- Front shell of a toy's receiver and battery box; bricks and plugs press on it.
- Datum: middle of the joint with the back shell; y up, z forward. Outline there: 31.8 × 63.8 mm.
- Back shell: screws 2.2 × 6.5 mm come through at (0, ±28), their heads at z = -5; its flange ends at -3.6, at the bottom of a round recess 4.6 mm across and 1 mm deep.
- Board, 27.6 × 44 mm: front at z = -0.2, screws at (±10.4, 0).
- Four rows of four blades at (±8, ±20): 1.7 mm pitch, each 1.2 × 0.5 mm, tips at z = 8.
- Plugs seat at z = 7; a 9.6 × 3.3 mm tongue goes 1.9 mm deeper. Round it their base has a recess for a rim, 12.9 mm wide and 1.7 mm deep.
- Bricks seat at z = 7 on 4.86 mm studs, 8 mm pitch, in rows at x and y = ±4 and ±12.
- Charging socket at (0, -4): 7.5 × 2.5 mm, its two corners toward +y cut by 0.9 mm, top at z = 6.8; its cable gets pulled sideways.
- Button at (0, 4): 6.4 mm square.
- 50,000 a year.

Everything that mates with this shell does so along z. I therefore shape it to draw that way only, and the ABS mould needs no slides. Walls are 1.3 mm and the face 1.2 mm.

Twelve studs stand round the openings. Each port has a rim 1.6 mm high, which leaves the blade tips 0.6 mm below its edge, out of reach of a flat metal object. The port's window takes the plug's tongue with about 0.15 mm of room across. Below it, a 1 mm floor with a 7.1 × 1 mm slot steadies the four blades; a lead-in under the slot guides them through as the board goes in. If the block that forms this floor were as long as the rim, 12.6 mm, it would end about 0.25 mm from the side wall, and the mould's steel in that gap, 1.8 mm high, would soon break. Below the face I therefore make the block 11.6 mm long, which leaves that steel over 0.7 mm thick.

A collar 2.8 mm high surrounds the charging socket with 0.1 mm of play, so a sideways pull loads the solder only until the socket has moved that far; the shell takes the rest. The button has 0.2 mm on each side. Posts 4.4 mm across reach the board and the back shell for the screws. The two at (0, ±28) stand little over 0.3 mm from the end walls, and steel 2.6 mm high in those gaps would be too thin as well. A rib 2.6 mm wide therefore fills each gap from the joint up, which leaves the steel beside it over 0.7 mm thick; it may cause a faint sink mark on the end wall. Four ribs stop just short of the board and back it when a plug is pulled off.

The part in build123d (millimetres):

```python
"""Box front."""

import math
from functools import cache
from build123d import *

U = 8  # pitch of studs and holes
PLAY = 0.1  # each side of a brick stands this far inside the grid
PLATE = 3.2
GRIP = 4.8  # the circle that walls and tubes leave for a stud
TIGHT = 0.06  # studs and axles are this much larger than their seats; the system needs moulds that hold these sizes to 0.02
STUD_D, STUD_H = GRIP + TIGHT, 1.6
LEAD = 0.3  # lead-in chamfer
DRAFT = 0.6
LEAN = math.tan(math.radians(DRAFT))
UP = (Align.CENTER, Align.CENTER, Align.MIN)
DOWN = (Align.CENTER, Align.CENTER, Align.MAX)


def fitted(part, studs=(), seats=(), pins=()):
    """Notes on a piece where its studs or axle ends, its seats and its snap pins lie."""
    part.studs, part.seats, part.pins = list(studs), list(seats), list(pins)
    return part


def row(n):
    return [(i - (n - 1) / 2) * U for i in range(n)]


def size(n):
    return n * U - 2 * PLAY


def oblong(length, width, x=0, y=0, r=0):
    with BuildSketch() as outline:
        with Locations((x, y)):
            RectangleRounded(length, width, r) if r else Rectangle(length, width)
    return outline.sketch


def figure(corners):
    with BuildSketch() as outline:
        Polygon(*corners, align=None)
    return outline.sketch if outline.face().normal_at().Z > 0 else Sketch([-outline.face()])


def drafted(outline, low, high, parting=None):
    """An outline raised from low to high, with draft both ways from the parting."""
    parting = low if parting is None else parting
    with BuildPart() as body:
        if high > parting:
            extrude(outline.moved(Pos(Z=parting)), high - parting, taper=DRAFT)
        if low < parting:
            below = extrude(outline.moved(Pos(Z=parting)), parting - low, taper=DRAFT, mode=Mode.PRIVATE)
            mirror(below, Plane.XY.offset(parting))
    return body.part


def turned(profile):
    """A profile of (radius, height) points turned about z."""
    with BuildPart() as body:
        with BuildSketch(Plane.XZ):
            Polygon(*profile, align=None)
        revolve(axis=Axis.Z)
    return body.part


def taper(d, low, high):
    """A round post or core pin that is d across at low and narrows toward high."""
    return turned([(0, low), (d / 2, low), (d / 2 - LEAN * abs(high - low), high), (0, high)])


def post(d, free, root):
    """A boss that is d across at its free end."""
    return taper(d + 2 * LEAN * abs(root - free), root, free)


@cache
def stud(bore=0):
    r, top = STUD_D / 2, STUD_D / 2 - LEAN * STUD_H
    return turned([(bore / 2, 0), (r, 0), (top, STUD_H - LEAD), (top - LEAD, STUD_H), (bore / 2, STUD_H)])


SCREW_D = 2.2
PILOT = 1.75
BOX_W = size(4)
BOX_L = size(8)
BOX_FRONT = 7
BOX_WALL = 1.3
PORTS = [(x, y) for x in (-U, U) for y in (-2.5 * U, 2.5 * U)]
PORT, PORT_WINDOW, PORT_FEET = (12.6, 6), (10, 3.6), 4
PORT_NOTCH = (0.8, 0.4, 1.7)  # in the long sides of a port's window: width, depth and distance from the middle
PORT_DEPTH, PORT_FLOOR, PORT_SLOT = 2, 1, (7.1, 1)  # the floor of a port steadies its blades
PORT_BLOCK = (11.6, 6)  # below the face: shorter than the rim, so that the mould's steel beside the side wall is over 0.7 thick
BOX_STUDS = [(x, y) for x in row(4) for y in (-1.5 * U, 1.5 * U)] + [(x, y) for x in (-1.5 * U, 1.5 * U) for y in row(2)]
BUTTON_AT = (0, U / 2)
BUTTON = 6.4
USB_AT = (0, -U / 2)
USB = (7.5, 2.5)
USB_CORNER = 0.9  # the charging socket's two cut corners leave the micro-B mouth of 6.9 its narrow side of 5.4
USB_COLLAR = 2.8  # the front shell holds the socket over this height, and takes the cable's side pull
BOARD_T = 1
BOARD_Z = -1.2
BOARD_SCREWS = [(-10.4, 0), (10.4, 0)]
BAY_L = 31.9  # length of the battery's bay in the back shell; the ribs for the board stand in line with its end walls
BAY_WALL = 1.4
BAY_Y = (BAY_L + BAY_WALL) / 2
BOARD_RESTS, REST = [(x, y) for x in (-13.6, 13.6) for y in (-BAY_Y, BAY_Y)], (2.6, BAY_WALL)  # ribs of both shells take the plugs' force
BOX_SCREWS, BOX_POST = [(0, -3.5 * U), (0, 3.5 * U)], -3.6
POST_RIBS, POST_RIB = [(0, -3.75 * U), (0, 3.75 * U)], (2.6, 2)  # they fill the gaps between these screws' posts and the end walls, too thin for the mould's steel
GROOVE = (0.6, 0.2)


def port_rim():
    """The raised surround of a four-pole port, with its two feet."""
    with BuildPart() as rim:
        add(drafted(oblong(*PORT, r=1.4), 0, STUD_H))
        with Locations(*[(x, -PORT[1] / 2, 0) for x in (-PORT_FEET, PORT_FEET)]):
            Box(1.1, 1.4, STUD_H, align=UP)
    return rim.part


def port_window():
    with BuildPart() as window:
        add(drafted(oblong(*PORT_WINDOW, r=0.6), -PORT_DEPTH, PORT_DEPTH, PORT_DEPTH))
        with GridLocations(2 * PORT_NOTCH[2], 1, 2, 1):
            Box(PORT_NOTCH[0], PORT_WINDOW[1] + 2 * PORT_NOTCH[1], PORT_DEPTH, align=UP)
    return window.part


def funnel(mouth, low):
    """A lead-in that narrows from its mouth at z = low."""
    with BuildPart() as lead:
        extrude(mouth.moved(Pos(Z=low)), LEAD, taper=45)
    return lead.part


def usb_outline(grow):
    w, h, cut = USB[0] / 2 + grow, USB[1] / 2 + grow, USB_CORNER + grow * (2 - math.sqrt(2))
    return figure([(-w, -h), (w, -h), (w, h - cut), (w - cut, h), (cut - w, h), (-w, h - cut)])


step, inside = BOX_FRONT - PLATE, BOX_FRONT - 1.2
studs = [(x, y, BOX_FRONT) for x, y in BOX_STUDS]
with BuildPart() as shell:
    add(drafted(oblong(BOX_W, BOX_L), 0, step))
    add(drafted(oblong(BOX_W, size(6)), 0, BOX_FRONT))
    add(drafted(oblong(BOX_W - 2 * BOX_WALL, BOX_L - 2 * BOX_WALL), 0, step - 1.2), mode=Mode.SUBTRACT)
    add(drafted(oblong(BOX_W - 2 * BOX_WALL, size(6) - 2 * BOX_WALL), 0, inside), mode=Mode.SUBTRACT)
    with Locations(*[(0, y, BOX_FRONT) for y in (-U, U)]):
        Box(BOX_W, *GROOVE, align=DOWN, mode=Mode.SUBTRACT)
    with Locations(*[(0, y, BOX_FRONT) for y in (-2 * U, 2 * U)]):
        Box(GROOVE[0], 2 * U, GROOVE[1], align=DOWN, mode=Mode.SUBTRACT)
    with Locations(*[Location((x, y, BOX_FRONT), (0, 0, 180 * (y > 0))) for x, y in PORTS]):
        add(port_rim())
        add(drafted(oblong(*PORT_BLOCK, r=1.4), -PORT_DEPTH - PORT_FLOOR, -1, -1))
        add(port_window(), mode=Mode.SUBTRACT)
        Box(*PORT_SLOT, U, mode=Mode.SUBTRACT)
        add(funnel(oblong(*[side + 2 * LEAD for side in PORT_SLOT]), -PORT_DEPTH - PORT_FLOOR), mode=Mode.SUBTRACT)
    for x, y in BOARD_RESTS:
        add(drafted(oblong(*REST, x, y), 0, inside, inside))
    with Locations(*studs):
        add(stud())
    with Locations((*BUTTON_AT, BOX_FRONT)):
        Box(BUTTON + 0.4, BUTTON + 0.4, PLATE, mode=Mode.SUBTRACT)
    with Locations((*USB_AT, inside)):
        add(drafted(oblong(USB[0] + 2 * BOX_WALL, USB[1] + 2 * BOX_WALL, r=1), -USB_COLLAR, 0, 0))
        add(funnel(usb_outline(PLAY + LEAD), -USB_COLLAR), mode=Mode.SUBTRACT)
    extrude(usb_outline(PLAY).moved(Pos(*USB_AT, inside)), -USB_COLLAR, mode=Mode.SUBTRACT)
    extrude(usb_outline(0.4).moved(Pos(*USB_AT, inside)), PLATE, mode=Mode.SUBTRACT)
    with Locations(*BOARD_SCREWS):
        add(post(2 * SCREW_D, BOARD_Z + BOARD_T, inside))
        add(taper(PILOT + 0.05, BOARD_Z + BOARD_T, inside), mode=Mode.SUBTRACT)
    for x, y in POST_RIBS:
        add(drafted(oblong(*POST_RIB, x, y), 0, step - 1.2, step - 1.2))
    with Locations(*BOX_SCREWS):
        add(post(2 * SCREW_D, BOX_POST, step - 1.2))
        add(taper(PILOT + PLAY, BOX_POST, step - 1.4), mode=Mode.SUBTRACT)

result = fitted(shell.part, studs)
```
